This part bolts to a robot's wrist, carries the robot half of a tool changer and houses the pistons that work its lock. Datum: wrist face z 0, tool side positive, y up, mm.

- Wrist flange: 63 bore; six low-head M8 on a 100 circle from 30°; 8 pin at the bottom.
- Robot disc at z 12: 50 bore; five M8 at radius 61 from the top; 5 dowel at y 49.
- Pistons: 32 bore along x at y 111, z 13; 2 mm seals 37.9 either side of centre; stroke ±15.6; 6 drive pin toward the tool.
- End plugs: 33.5 × 5.5, inner faces x ±58.2, behind 34 circlips.
- A 3 sensor passes at x 10.2, y 78.6; switches need a 4 C-slot.
- Lock lever sweeps from z 33.65; centre clear by 35.
- 600 N m, 6 bar, 60 °C; 400 a year.

Wrist, disc and cylinder must stay in line under load, so I mill all of it from one 6061-T6 plate and hard anodise it for the sliding pistons. The wrist screws' heads sink 5.5 mm into the 12 mm bracket, which leaves 6.5 under them.

The cylinder is a 40 mm square. On its flat sides that leaves 4 mm of wall at the bore and 2.1 at the circlip grooves; beside the switch slot it is 2.7 and 0.8. Its front stops 0.65 mm under the lever.

The drive pin sweeps 31.2 + 6 = 37.2 mm, so the slot is 38.6 long. It ends 19.3 mm from centre, and the seals come no nearer than 21.

From each end the bore steps down through 34, 33.6 and 32.8 to 32 mm, with 30° lead-ins, so a piston seal passes the groove and air port untouched. Air enters at x ±57, between the seal's last place and the plug, from M5 ports on the back. Two 20 mm holes pass through the neck.

CAD program (FreeCAD, mm):

```python
"""Actuator body. Bracket, neck and cylinder are one piece; z = 0 is the wrist face."""

import math
import FreeCAD as App
import Part
from FreeCAD import Vector

METRIC = {
    2: (0.4, 1.6, 2.3, 3.8, 4.2, 1.5),
    2.5: (0.45, 2.05, 2.8, 4.5, 5, 2),
    3: (0.5, 2.5, 3.4, 5.5, 6, 2.5),
    5: (0.8, 4.2, 5.5, 8.5, 9, 4),
    6: (1, 5, 6.6, 10, 11, 5),
    8: (1.25, 6.8, 9, 13, 13.5, 6),
}
PITCH, CORE, CLEAR, SINK = ({d: row[k] for d, row in METRIC.items()} for k in (0, 1, 2, 4))
POINT = math.tan(math.radians(31))  # rise of a 118 degree drill point
DISC_R = 75
DISC_EDGE = 0.4
BORE_R = 20
RECESS_R = 25
MOUNT_ANGLES = [72 * k for k in range(5)]
MOUNT_M = 8
DOWEL_D, DOWEL_DEPTH = 5, 8
ROBOT_MOUNT_R = 61
ROBOT_DOWEL_R = 49
BRACKET_T = 12
SPIGOT_H, SPIGOT_PLAY = 3, 0.07  # centres the robot disc
WRIST_M, WRIST_R, WRIST_ANGLES, WRIST_SINK_DEPTH = 8, 50, [30 + 60 * k for k in range(6)], 5.5
PILOT_D, PILOT_PLAY, PILOT_H, WRIST_PIN_D = 63, 0.06, 4, 8
WRIST_RECESS_D, WRIST_RECESS_DEPTH = 57, 7
NECK_W, NECK_LOW_R, NECK_TOP_R = 90, 10, 8
EYE_D, EYE_X, EYE_Y = 20, 26.7, 80.5
ARM, BARREL_Z = 111, 13  # the cylinder's axis
BARREL_L, BARREL_W, BARREL_EDGE, BARREL_BACK_EDGE = 135, 40, 9, 7.5
CYLINDER_D, CLIP_BORE = 32, 34
PLUG_SEAT_D, THROAT_D, THROAT_L, SEAL_LEAD = 33.6, 32.8, 2.4, 30  # steps take the seals untouched past circlip groove and air port
SLOT_L, SLOT_W = 38.6, 7.5
SWITCH_D, SWITCH_MOUTH, SWITCH_SUNK = 4.2, 3, 2.2  # 4 mm C-slot for the switches that report open and locked
SWITCH_L, SWITCH_DEPTH = 45, 3  # it is drilled from both ends, and only its mouth runs through
SWITCH_FACE = (BARREL_W - BARREL_BACK_EDGE) / math.sqrt(2)
AIR_M, AIR_X, AIR_DROP, AIR_THREAD, AIR_D, AIR_DEPTH = 5, 57, 13.5, 5, 2, 14  # ports at the back
CLIP_GROOVE_D = 35.7
CLIP_GROOVE_W = 1.6
CLIP_EDGE = 2.2
PLUG_T = 5.5
PLUG_OUT = BARREL_L / 2 - CLIP_EDGE - CLIP_GROOVE_W
PLUG_IN = PLUG_OUT - PLUG_T
SENSOR_D = 3
LOCK_SENSOR_ANGLE = 4.5
LOCK_SENSOR_X = 4
SENSOR_WAY_D = 4  # its tail and lead pass through the bracket's neck
HOLDER_TOP = 80.5
SENSOR_BED = SENSOR_D - 0.2
SENSOR_R = HOLDER_TOP - SENSOR_BED + SENSOR_D / 2  # the lock sensor's axis


def polar(r, angle):
    return r * math.sin(math.radians(angle)), r * math.cos(math.radians(angle))


def ring(r, angles, z=0):
    return [Vector(*polar(r, a), z) for a in angles]


def underside(shape, point):
    return shape.rotated(Vector(0, 0, 0), Vector(1, 0, 0), 180).translated(point)


def polygon(points):
    return Part.Face(Part.makePolygon(points + points[:1]))


def turned(*points):
    """A round piece about the z axis, from its half section as (radius, z)."""
    return polygon([Vector(r, 0, z) for r, z in points]).revolve(Vector(0, 0, 0), Vector(0, 0, 1), 360)


def hole(*steps, point=True):
    """A stepped hole down from z = 0, as (diameter, depth) from the mouth; it ends in the drill's point, or flat."""
    wall, top = [], 0
    for d, depth in steps:
        wall += [(d / 2, -top), (d / 2, -depth)]
        top = depth
    return turned((0, 0), *wall, (0, -top - point * POINT * steps[-1][0] / 2))


def seal_lead(wide, narrow):
    """The length of the lead-in between two steps of the cylinder."""
    return (wide - narrow) / 2 / math.tan(math.radians(SEAL_LEAD))


def drill_depth(m, thread):
    return round(thread + 2 * PITCH[m], 1)


def tapped(m, thread):
    return hole((m, thread), (CORE[m], drill_depth(m, thread)))


def bracket_outline():
    """Disc and neck, up to the cylinder's axis."""
    w, end, shoulder = NECK_W / 2, BARREL_L / 2, ARM - BARREL_W / 2
    low_x = w + NECK_LOW_R
    low_y = math.sqrt((DISC_R + NECK_LOW_R) ** 2 - low_x ** 2)
    half_angle = math.atan2(low_y, low_x) / 2
    touch = DISC_R / (DISC_R + NECK_LOW_R)
    top_x, top_y = w + NECK_TOP_R, shoulder - NECK_TOP_R
    bend = NECK_TOP_R / math.sqrt(2)

    def side(s):
        """One side of the neck, from the disc up."""
        return [
            Part.Arc(
                Vector(s * low_x * touch, low_y * touch, 0),
                Vector(s * (low_x - NECK_LOW_R * math.cos(half_angle)), low_y - NECK_LOW_R * math.sin(half_angle), 0),
                Vector(s * w, low_y, 0),
            ).toShape(),
            Part.makeLine(Vector(s * w, low_y, 0), Vector(s * w, top_y, 0)),
            Part.Arc(Vector(s * w, top_y, 0), Vector(s * (top_x - bend), top_y + bend, 0), Vector(s * top_x, shoulder, 0)).toShape(),
            Part.makeLine(Vector(s * top_x, shoulder, 0), Vector(s * end, shoulder, 0)),
            Part.makeLine(Vector(s * end, shoulder, 0), Vector(s * end, ARM, 0)),
        ]

    disc = Part.Arc(Vector(low_x * touch, low_y * touch, 0), Vector(0, -DISC_R, 0), Vector(-low_x * touch, low_y * touch, 0)).toShape()
    top = Part.makeLine(Vector(-end, ARM, 0), Vector(end, ARM, 0))
    return Part.Face(Part.Wire([disc, *side(-1), top, *reversed(side(1))]))


def sensor_way():
    return App.Rotation(Vector(0, 0, 1), -LOCK_SENSOR_ANGLE).multVec(Vector(LOCK_SENSOR_X, SENSOR_R, 0))


h, front, back = BARREL_W / 2, BARREL_EDGE, BARREL_BACK_EDGE
spigot, pilot, e = RECESS_R - SPIGOT_PLAY / 2, (PILOT_D - PILOT_PLAY) / 2, DISC_EDGE

bracket = bracket_outline().extrude(Vector(0, 0, BRACKET_T))
bracket = bracket.cut([
    Part.makeCylinder(EYE_D / 2, BRACKET_T, Vector(EYE_X, EYE_Y, 0)),
    Part.makeCylinder(EYE_D / 2, BRACKET_T, Vector(-EYE_X, EYE_Y, 0)),
    Part.makeCylinder(SENSOR_WAY_D / 2, BRACKET_T, sensor_way()),
])

# barrel, with the mouth of the switch slot in its back edge
tilt = App.Rotation(Vector(1, 0, 0), -45)
floor, m = SWITCH_FACE - SWITCH_DEPTH, SWITCH_MOUTH / 2
mouth = [tilt.multVec(Vector(0, y, z)) for y, z in ((SWITCH_FACE, -m), (floor, -m), (floor, m), (SWITCH_FACE, m))]
profile = [Vector(0, -h, -h), Vector(0, h - back, -h)] + mouth
profile += [Vector(0, y, z) for y, z in ((h, back - h), (h, h - front), (h - front, h), (front - h, h), (-h, h - front))]
start = Vector(-BARREL_L / 2, ARM, BARREL_Z)
barrel = polygon([start + p for p in profile]).extrude(Vector(BARREL_L, 0, 0))

body = bracket.fuse(barrel).removeSplitter()
switch_y, switch_z = polar(SWITCH_FACE - SWITCH_SUNK, 135)
body = body.cut([
    hole((SWITCH_D, SWITCH_L))
    .rotated(Vector(0, 0, 0), Vector(0, 1, 0), s * 90)
    .translated(Vector(s * BARREL_L / 2, ARM + switch_y, BARREL_Z + switch_z))
    for s in (-1, 1)
])

body = body.fuse(turned((0, BRACKET_T), (spigot, BRACKET_T), (spigot, BRACKET_T + SPIGOT_H - e), (spigot - e, BRACKET_T + SPIGOT_H), (0, BRACKET_T + SPIGOT_H)))
body = body.fuse(turned((0, 0), (0, -PILOT_H), (pilot - e, -PILOT_H), (pilot, e - PILOT_H), (pilot, 0))).removeSplitter()
recess = WRIST_RECESS_D / 2
body = body.cut(turned((0, -PILOT_H), (recess + e, -PILOT_H), (recess, e - PILOT_H), (recess, WRIST_RECESS_DEPTH), (0, WRIST_RECESS_DEPTH)))
body = body.cut(Part.makeCylinder(BORE_R, PILOT_H + BRACKET_T + SPIGOT_H, Vector(0, 0, -PILOT_H)))

# mouth, circlip groove, plug seat, throat and bore
steps = [
    (CYLINDER_D / 2, PLUG_IN - THROAT_L - seal_lead(THROAT_D, CYLINDER_D)),
    (THROAT_D / 2, PLUG_IN - THROAT_L),
    (THROAT_D / 2, PLUG_IN),
    (PLUG_SEAT_D / 2, PLUG_IN),
    (PLUG_SEAT_D / 2, PLUG_OUT - seal_lead(CLIP_BORE, PLUG_SEAT_D)),
    (CLIP_BORE / 2, PLUG_OUT),
    (CLIP_GROOVE_D / 2, PLUG_OUT),
    (CLIP_GROOVE_D / 2, PLUG_OUT + CLIP_GROOVE_W),
    (CLIP_BORE / 2, PLUG_OUT + CLIP_GROOVE_W),
    (CLIP_BORE / 2, BARREL_L / 2 - e),
    (CLIP_BORE / 2 + e, BARREL_L / 2),
]
cylinder = turned((0, -BARREL_L / 2), *[(r, -z) for r, z in reversed(steps)], *steps, (0, BARREL_L / 2))
body = body.cut(cylinder.rotated(Vector(0, 0, 0), Vector(0, 1, 0), 90).translated(Vector(0, ARM, BARREL_Z)))

# slot for the drive pin
x, r = (SLOT_L - SLOT_W) / 2, SLOT_W / 2
slot = Part.Wire([
    Part.makeLine(Vector(-x, -r, 0), Vector(x, -r, 0)),
    Part.Arc(Vector(x, -r, 0), Vector(x + r, 0, 0), Vector(x, r, 0)).toShape(),
    Part.makeLine(Vector(x, r, 0), Vector(-x, r, 0)),
    Part.Arc(Vector(-x, r, 0), Vector(-x - r, 0, 0), Vector(-x, -r, 0)).toShape(),
])
body = body.cut(Part.Face(slot).extrude(Vector(0, 0, h)).translated(Vector(0, ARM, BARREL_Z)))
rim = [
    edge for edge in body.Edges
    if edge.CenterOfMass.z > BARREL_Z + h - 0.01
    and abs(edge.CenterOfMass.x) < SLOT_L / 2
    and abs(edge.CenterOfMass.y - ARM) < SLOT_W
]
body = body.makeChamfer(e, rim)

for s in (-1, 1):
    port = Vector(s * AIR_X, ARM - AIR_DROP, BARREL_Z - h)
    body = body.cut(underside(tapped(AIR_M, AIR_THREAD), port))
    body = body.cut(underside(hole((AIR_D, AIR_DEPTH)), port))

holes = [Part.makeCylinder(MOUNT_M / 2, BRACKET_T, p) for p in ring(ROBOT_MOUNT_R, MOUNT_ANGLES)]
holes.append(hole((DOWEL_D, DOWEL_DEPTH)).translated(Vector(0, ROBOT_DOWEL_R, BRACKET_T)))
# screws and pin of the robot's flange
for p in ring(WRIST_R, WRIST_ANGLES, BRACKET_T):
    holes.append(hole((SINK[WRIST_M], WRIST_SINK_DEPTH), (CLEAR[WRIST_M], BRACKET_T), point=False).translated(p))
holes.append(Part.makeCylinder(WRIST_PIN_D / 2, BRACKET_T, Vector(0, -WRIST_R, 0)))

result = body.cut(holes).removeSplitter()
Part.show(result)
```
